A laboratory instrument needs a cover for the rear and foot of its left side, around a removable side door. We need 1,000 a year. Sizes are x from the centre plane, y from the rear face, z from the bench.

- The outer face lies at x = 172.5; the cover spans y = 0 to 421.5 and z = 16.5 to 186.
- The door takes all above z = 32.6 and ahead of y = 39. Two springy arms, 16 wide at y = 110 and 320, hook behind the cover's lower part; the door needs stops at x = 161.1.
- The steel wall behind spans x = 156.5 to 157.5. It has M3 threads at y = 249 and 378, z = 23, and slots from y = 31 to 38.2, 8.6 high, at z = 50 and 158. At its rear corner a steel flange lies outside it, out to x = 158.6, from y = 4 to 16 and z = 17 to 170.
- While the mains plug is in, a lever stands 1 mm behind the rear edge and must bar removal.
- The fitted panel must lock the top cover, whose notch lies at x = 158.7 to 160.6, y = 39 to 43, z = 176 to 182.5.
- Mains parts lie inside; hands knock it.

The door leaves an L: an upright 38 mm wide and a rail 15.5 mm high. It's moulded in PC-ABS V0, which is tough and flame-retardant beside mains parts, and gives hooks and bosses in one shot. The skin is 3 mm thick with rims of 2 to 2.5 mm.

Two hooks on the upright pass the wall's slots and slide 4.5 mm forward, where they reach 3.8 mm behind the steel. So the panel can leave only backwards, and a lever 1 mm behind it stops that. A third finger, 4 mm high, slides into the top cover's notch in the same movement and locks the cover.

Two screws hold the rail. Their bosses reach in to the steel wall, and the heads sink into wells. Six stops, each 8 mm wide, rise behind the door's lower edge. Four of them flank the springy arms, so the door is backed right where it is pulled.

The model, in FreeCAD:

```python
"""Left panel."""

import math

import FreeCAD as App
import Part
from FreeCAD import Vector

HALF = 172.5
FRONT = 422
SILL, SHOULDER = 16.5, 186  # sides and doors stand between these heights
SKIN, WALL, RIM, DRAFT = 3, 2.5, 2, 0.6
SIDE_IN, SIDE_END = 161.2, FRONT - 0.5
LOOP_Z = (176, 182.5)
EDGE_SLOT_X, EDGE_SLOT_Z = (162.8, 169.3), [128.5 + 8.1 * k for k in range(7)]
LATCH_AT = (167.5, 21)
PANEL_SCREW_Y, PANEL_SCREW_Z = (249, 378), 23
SIDE_DOOR_Y, RAIL_TOP, PANEL_RIB_Z = 39, 32, 106
PANEL_HOOK_Z = (50, 158)
PANEL_HOOK = (4, 8)
PANEL_BOLT = (4.5, 4)
PANEL_BOLT_Z = LOOP_Z[0] + 0.2 + PANEL_BOLT[1] / 2
SIDE_SNAP_Y = (110, 320)
SIDE_SNAP = 16
SIDE_STOP, SIDE_STOP_Y = 8, [50, 400] + [y + side * (SIDE_SNAP / 2 + 4.2) for y in SIDE_SNAP_Y for side in (-1, 1)]
SHEET = 1
CASE_HALF = 157.5
REAR = 2
REAR_FLANGE_END = 16
CORNER_X = CASE_HALF + 0.1
X, Y = Vector(1, 0, 0), Vector(0, 1, 0)


def about(middle, size):
    return middle - size / 2, middle + size / 2


def rect(u, v):
    """The corners of a rectangle between two pairs of limits, counterclockwise."""
    return [(u[0], v[0]), (u[1], v[0]), (u[1], v[1]), (u[0], v[1])]


def block(x, y, z):
    """A box between three pairs of limits."""
    return Part.makeBox(x[1] - x[0], y[1] - y[0], z[1] - z[0], Vector(x[0], y[0], z[0]))


def narrowing(start, end):
    return abs(end - start) * math.tan(math.radians(DRAFT))


def shrink(points, d):
    """Moves every side of a counterclockwise polygon inward by d."""
    moved = []
    for k, (u, v) in enumerate(points):
        before, after = points[k - 1], points[(k + 1) % len(points)]
        a, b = math.hypot(u - before[0], v - before[1]), math.hypot(after[0] - u, after[1] - v)
        m = (before[1] - v) / a, (u - before[0]) / a
        n = (v - after[1]) / b, (after[0] - u) / b
        scale = d / (1 + m[0] * n[0] + m[1] * n[1])
        moved.append((u + (m[0] + n[0]) * scale, v + (m[1] + n[1]) * scale))
    return moved


def drafted(points, start, end):
    """Extrudes a polygon, drawn in y, z, along x. It narrows toward its end."""
    wires = []
    for x, outline in ((start, points), (end, shrink(points, narrowing(start, end)))):
        corners = [Vector(x, y, z) for y, z in outline]
        wires.append(Part.makePolygon(corners + corners[:1]))
    return Part.makeLoft(wires, True, True)


def arch(middle, across, r, foot):
    """An upright outline with a round top about its middle and a flat foot at a height."""
    side, down = across * r, Vector(0, 0, foot - middle.z)
    a, b, c, d = middle - side, middle - side + down, middle + side + down, middle + side
    return Part.Wire([
        Part.LineSegment(a, b).toShape(),
        Part.LineSegment(b, c).toShape(),
        Part.LineSegment(c, d).toShape(),
        Part.Arc(d, middle + Vector(0, 0, r), a).toShape(),
    ])


def side_outline(inset=0):
    y0, y1, z0, z1 = inset and WALL, SIDE_END - inset, SILL + inset, SHOULDER - inset
    y, z = SIDE_DOOR_Y - 1 - inset, RAIL_TOP - inset
    return [(y0, z0), (y1, z0), (y1, z), (y, z), (y, z1), (y0, z1)]


def forward_hook(panel, z, size, x):
    """A finger that points forward from the left panel's upright, and lies between two limits in x."""
    edge, (reach, height) = SIDE_DOOR_Y - 1, size
    panel = panel.fuse(drafted(rect((edge - RIM, edge + reach), about(z, height)), SIDE_IN, x[0]))
    return panel.cut(drafted(rect((edge, edge + reach + 1), about(z, height + 1)), SIDE_IN, x[1]))


PANEL_FINGERS = [(z, PANEL_HOOK, (CASE_HALF - SHEET - 1.7, CASE_HALF - SHEET - 0.2)) for z in PANEL_HOOK_Z] + [(PANEL_BOLT_Z, PANEL_BOLT, (CASE_HALF + SHEET + 0.3, SIDE_IN - 0.6))]

panel = drafted(side_outline(), SIDE_IN, HALF)
edges = [e for e in panel.Edges if e.CenterOfMass.x > HALF - 0.01
         and (e.CenterOfMass.z > SHOULDER - 1 or e.CenterOfMass.y < 1)]
panel = panel.makeFillet(2, edges)
panel = panel.cut(drafted(side_outline(RIM), SIDE_IN, HALF - SKIN))
panel = panel.fuse(block((155.7, SIDE_IN + 1), (0.1, REAR - 0.1), (181.5, SHOULDER - 0.1)))

latch = Part.makeCylinder(9.9 / 2, WALL - 0.3, Vector(LATCH_AT[0], 0.3, SILL), Y)
panel = panel.fuse(latch.common(block((0, HALF), (0, WALL + 1), (0, SILL + 1))))
for z in EDGE_SLOT_Z:
    panel = panel.cut(block(EDGE_SLOT_X, (-1, WALL + 0.1), about(z, 4.4)))
recess = arch(Vector(LATCH_AT[0], -1, LATCH_AT[1] - 2.5 + (12 - 6.5) / 2), X, 6.5 / 2, LATCH_AT[1] - 3.3)
panel = panel.cut(Part.Face(recess).extrude(Y * 1.9))
panel = panel.cut(block(about(LATCH_AT[0], 2.6), (-1, WALL + 0.1), about(LATCH_AT[1], 2.6)))
panel = panel.cut(block((SIDE_IN, HALF), (WALL + 0.1, WALL + 1.2), (SILL - 1, 56)))  # frees the rear latch strip

# backs the upright on the steel flange at the wall's rear corner, 0.2 away
panel = panel.fuse(drafted(rect((WALL - 1, REAR_FLANGE_END), about(PANEL_RIB_Z, 1.8)), HALF - SKIN, CORNER_X + SHEET + 0.2))

for y in PANEL_SCREW_Y:
    d = narrowing(HALF - SKIN, CASE_HALF)
    boss = Part.makeLoft([
        arch(Vector(HALF - SKIN, y, PANEL_SCREW_Z), Y, 9.8 / 2, SILL + 1),
        arch(Vector(CASE_HALF, y, PANEL_SCREW_Z), Y, 9.8 / 2 - d, SILL + 1 + d),
    ], True, True)
    at = Vector(HALF, y, PANEL_SCREW_Z)
    well = Part.makeCone(6.3 / 2, 6.3 / 2 - narrowing(HALF, CASE_HALF + 2), HALF - CASE_HALF - 2, at, -X)
    hole = Part.makeCylinder(3.4 / 2, HALF - CASE_HALF, at, -X)
    panel = panel.fuse(boss).cut(well).cut(hole)

# It must slide back to come off, and only then frees the top cover
for finger in PANEL_FINGERS:
    panel = forward_hook(panel, *finger)

face, foot = SIDE_IN - 0.1, RAIL_TOP - RIM + 0.1
stop = [(SIDE_IN + 1, foot), (face - 1.2, foot), (face - 1.2, RAIL_TOP + 3), (face - 0.5, RAIL_TOP + 3), (face, RAIL_TOP + 2.5), (face, RAIL_TOP - 0.1),
        (SIDE_IN + 1, RAIL_TOP - 0.1)]
for y in SIDE_STOP_Y:  # the side door stands against these, with its arms between them
    corners = [Vector(x, y - SIDE_STOP / 2, z) for x, z in stop]
    panel = panel.fuse(Part.Face(Part.makePolygon(corners + corners[:1])).extrude(Y * SIDE_STOP))

result = panel.removeSplitter()
Part.show(result)
```
